Needed: 300 a year, to close the front of a welding robot's wrist round its turning tool flange and hold the shaft seal there.

- Datum: the wrist housing's front face, x toward the tool.
- Housing: Ø109 outside, Ø93 bore, eight M3 threads on Ø101, the first at 0°.
- Seal: 70 × 85 × 7 lip seal, pressed in. It runs on the flange's Ø70 track, which reaches from x = −1 to 15.
- Behind: the fixed reducer's screw heads end at x = −10.
- In front: the tool's plate, Ø76, begins at x = 16.
- The flange's dowel hole stands at 22.5° when the joint is at zero; the fixed side needs a mark to match.
- Load: the seal's drag only. Spatter, dust and splashes, IP54.

The part is round, carries almost nothing and has to hold a seal true to a shaft. I turn it from 6061-T6 aluminium tube, mill the screw holes and paint it.

- A spigot of Ø92.84, 3 mm long, centres it in the housing's bore.
- The ring goes on with a thin, unbroken film of flange sealant over the whole face round the spigot, inside the screw holes as well as outside. Without it the joint with the housing would miss IP54: the spigot has 0.08 mm of play all round, the faces meet metal on metal, and water can also come down past the screws. Whenever the ring comes off for a new seal, both faces are cleaned and the film is renewed.
- The seal's Ø85 bore is turned on the same axis. It is open at the back, so the seal is pressed in from there before the ring goes on.
- At the front a 2 mm lip narrows to Ø74. It stops the seal, shields it from spatter and clears the turning flange by 2 mm.
- The outside is Ø109, flush with the housing, and the ring stands 8 mm proud of it. That is enough to sink the M3 heads by 0.5 mm and leave 4.5 mm of metal under them, and it stays 8 mm short of the tool's plate.
- A Ø3 dot, 1 mm deep, at 22.5° marks the zero. It lies between two screws, so it cannot be taken for one.

The part in CadQuery (millimetres):

```python
"""Wrist ring. Z is the brief's x, but counted from the wrist's centre: the housing's front face lies at z = 109."""

import math
import cadquery as cq

LEAD_IN = 0.5
RUN_PLAY = 0.08
CLEARANCE = {3: 3.4, 4: 4.5, 5: 5.5, 6: 6.6, 8: 9, 10: 11}
CAP_HEAD = {3: (5.5, 2.5), 4: (7, 3), 5: (8.5, 4), 6: (10, 5), 8: (13, 6), 10: (16, 8)}  # ISO 4762: head, key


def polar(radius, angle):
    return radius * math.cos(math.radians(angle)), radius * math.sin(math.radians(angle))


J6_CASE = 93
J6_OUTPUT = 70
J6_SEAL = (70, 85, 7)
WRIST = 109
WRIST_FRONT = 109
WRIST_RING_THICK = 8
WRIST_RING_PCD, WRIST_RING_SCREWS = 101, 8
TOOL_DOWEL = 22.5
WRIST_END = WRIST_FRONT + WRIST_RING_THICK
# The spigot is loose, so the face at WRIST_FRONT goes on with a film of flange sealant
WRIST_START = WRIST_FRONT - 3
SPIGOT = J6_CASE - 2 * RUN_PLAY
SEAL_BORE, SEAL_SEAT = J6_SEAL[1], WRIST_END - 2
MOUTH = J6_OUTPUT + 4

# (diameter, z) points, with a lead-in at each end and at each step that stands out
outer = [
    (SPIGOT - 2 * LEAD_IN, WRIST_START),
    (SPIGOT, WRIST_START + LEAD_IN),
    (SPIGOT, WRIST_FRONT),
    (WRIST - 2 * LEAD_IN, WRIST_FRONT),
    (WRIST, WRIST_FRONT + LEAD_IN),
    (WRIST, WRIST_END - LEAD_IN),
    (WRIST - 2 * LEAD_IN, WRIST_END),
]
bore = [
    (MOUTH + 2 * LEAD_IN, WRIST_END),
    (MOUTH, WRIST_END - LEAD_IN),
    (MOUTH, SEAL_SEAT + LEAD_IN),
    (MOUTH + 2 * LEAD_IN, SEAL_SEAT),
    (SEAL_BORE, SEAL_SEAT),
    (SEAL_BORE, WRIST_START + LEAD_IN),
    (SEAL_BORE + 2 * LEAD_IN, WRIST_START),
]

part = (
    cq.Workplane("XZ")
    .polyline([(d / 2, z) for d, z in outer + bore])
    .close()
    .revolve(360, (0, 0, 0), (0, 1, 0))
)

# Holes for cap screws with sunk heads
part = (
    part.faces(">Z")
    .workplane(origin=(0, 0, 0))
    .polarArray(WRIST_RING_PCD / 2, 0, 360, WRIST_RING_SCREWS)
    .cboreHole(CLEARANCE[3], CAP_HEAD[3][0] + 0.5, 3.5)
)

# zero mark, in line with the dowel
part = (
    part.faces(">Z")
    .workplane(origin=(0, 0, 0))
    .pushPoints([polar(WRIST_RING_PCD / 2, TOOL_DOWEL)])
    .circle(3 / 2)
    .cutBlind(-1)
)

result = part
```
